- Catches the starboard locking bolt of a folding rescue board. It hangs under the rear hull, in a recess with a flat roof.
- Datum: a point on the roof's level above the bolt. x is forward, y outboard to starboard, depth down.
- Bolt: 11.9 mm, along y, at x = 0 and 13 mm deep. Its tip is at y = 43 when shut and 33 when open. Its housing ends at y = 33. Its last 10 mm are bevelled at 45° on the aft side, so that it snaps past the keeper from the front as the board unfolds; then the hulls butt.
- Load: the bolt pulls forward with 1.75 kN.
- The two hulls may differ by 2 mm in height.
- M6 inserts in the roof at (-52, -12), (-52, 18), (-52, 48), (-28, 70) and (-3, 70). Shrinkage moves them by up to 1.7 mm, mostly along y.
- Recess: x from -68 to 15, y from -28 to 86, with the rear outboard corner cut off at 45° by 31 mm. There is no roof where x is over -34 and y under 36.
- The ground is 56 mm below the roof. Sand, salt water.
- 500 a year.

The roof is missing just where the bolt comes from, so the keeper is an angled plate: one arm runs inboard behind the gap, the other forward, outboard of it. The five screws average y = 39, in line with the bolt's pull, so the plate hardly tries to turn.

It is milled from 6061-T6 and hard-anodised against sand and salt. The plate is 5 mm thick. A lug 28 x 16 mm reaches 26 mm down round the bolt. Its face is at y = 35.5, which leaves 2.5 mm to the bolt's housing and catches 7.5 mm of the bolt.

The hole is an upright slot, 12.4 mm wide and 16 mm high. Its front wall takes the pull, with 0.25 mm of play, and its height forgives the difference between the hulls. Behind the bolt the bevel leaves 3.75 mm, but that way the hulls butt. As the board unfolds, the bevel rides over the lug's front edge, which is rounded by 3 mm. The slot leaves 7.8 mm of metal in front. A 1 mm chamfer leads the bolt in.

Screw holes are 7 mm wide. The two inboard ones are slots 9 mm long along y, because shrinkage moves those inserts most against the others.

CAD program (CadQuery, mm):

```python
"""Starboard keeper. Z runs up from the ground, with the roof at z = 56. It is drawn for port and then mirrored, so in the result outboard is -y."""

import cadquery as cq

SHRINK_SLOT = (9, 7)  # for M6, in pieces whose inserts lie so far apart that shrinkage moves them by up to 1.7
LOCK_SEAT = 56
LOCK_H = 26
LOCK_FLANGE = 5
BOLT_Z = 43
SETTING_HOLE = 7  # ISO 273 coarse for M6: the keeper is set to the bolt's housing
KEEPER_FACE, KEEPER_LUG, KEEPER_LEAD = 35.5, (28, 16), 1  # the face's y, the lug's length and width, and the chamfer
KEEPER_SLOT = (16, 12.4)  # upright, so that the two mouldings may differ by 2 in height
KEEPER = [(-60, -21, 3), (-36.5, -21, 3), (-36.5, KEEPER_FACE, 11), (KEEPER_LUG[0] / 2, KEEPER_FACE, 3), (KEEPER_LUG[0] / 2, 79, 3), (-33, 79, 8), (-60, 52, 8)]
KEEPER_SCREWS = [(-52, y) for y in (-12, 18, 48)] + [(-28, 70), (-3, 70)]  # centred on the bolt's pull, and at least 25 apart, so that powder flows round their pockets when the hull is rotomoulded
KEEPER_SLOTS = KEEPER_SCREWS[:2]


def level(z):
    return cq.Workplane("XY", origin=(0, 0, z))


def make_port_keeper():
    flange = level(LOCK_SEAT).polyline([(x, y) for x, y, _ in KEEPER]).close().extrude(-LOCK_FLANGE)
    for x, y, radius in KEEPER:
        corner = cq.selectors.NearestToPointSelector((x, y, LOCK_SEAT - LOCK_FLANGE / 2))
        flange = flange.edges("|Z").edges(corner).fillet(radius)

    lug = (
        cq.Workplane("XY", origin=(0, KEEPER_FACE, LOCK_SEAT - LOCK_H))
        .box(*KEEPER_LUG, LOCK_H, centered=(True, False, False))
        .edges("|Z")
        .fillet(3)
    )
    keeper_slot = (
        cq.Workplane("XZ", origin=(0, KEEPER_FACE, BOLT_Z))
        .slot2D(*KEEPER_SLOT, angle=90)
        .extrude(-KEEPER_LUG[1])
    )
    length, width = KEEPER_SLOT
    mouth = cq.selectors.BoxSelector(
        (-width / 2 - 1, KEEPER_FACE - 0.1, BOLT_Z - length / 2 - 1),
        (width / 2 + 1, KEEPER_FACE + 0.1, BOLT_Z + length / 2 + 1),
        boundingbox=True,
    )
    keeper = flange.union(lug).cut(keeper_slot).edges(mouth).chamfer(KEEPER_LEAD)

    holes = level(LOCK_SEAT).pushPoints(KEEPER_SCREWS[2:]).circle(SETTING_HOLE / 2).extrude(-LOCK_FLANGE)
    lock_slots = level(LOCK_SEAT).pushPoints(KEEPER_SLOTS).slot2D(*SHRINK_SLOT, angle=90).extrude(-LOCK_FLANGE)
    return keeper.cut(holes).cut(lock_slots)


result = make_port_keeper().mirror("XZ")
```
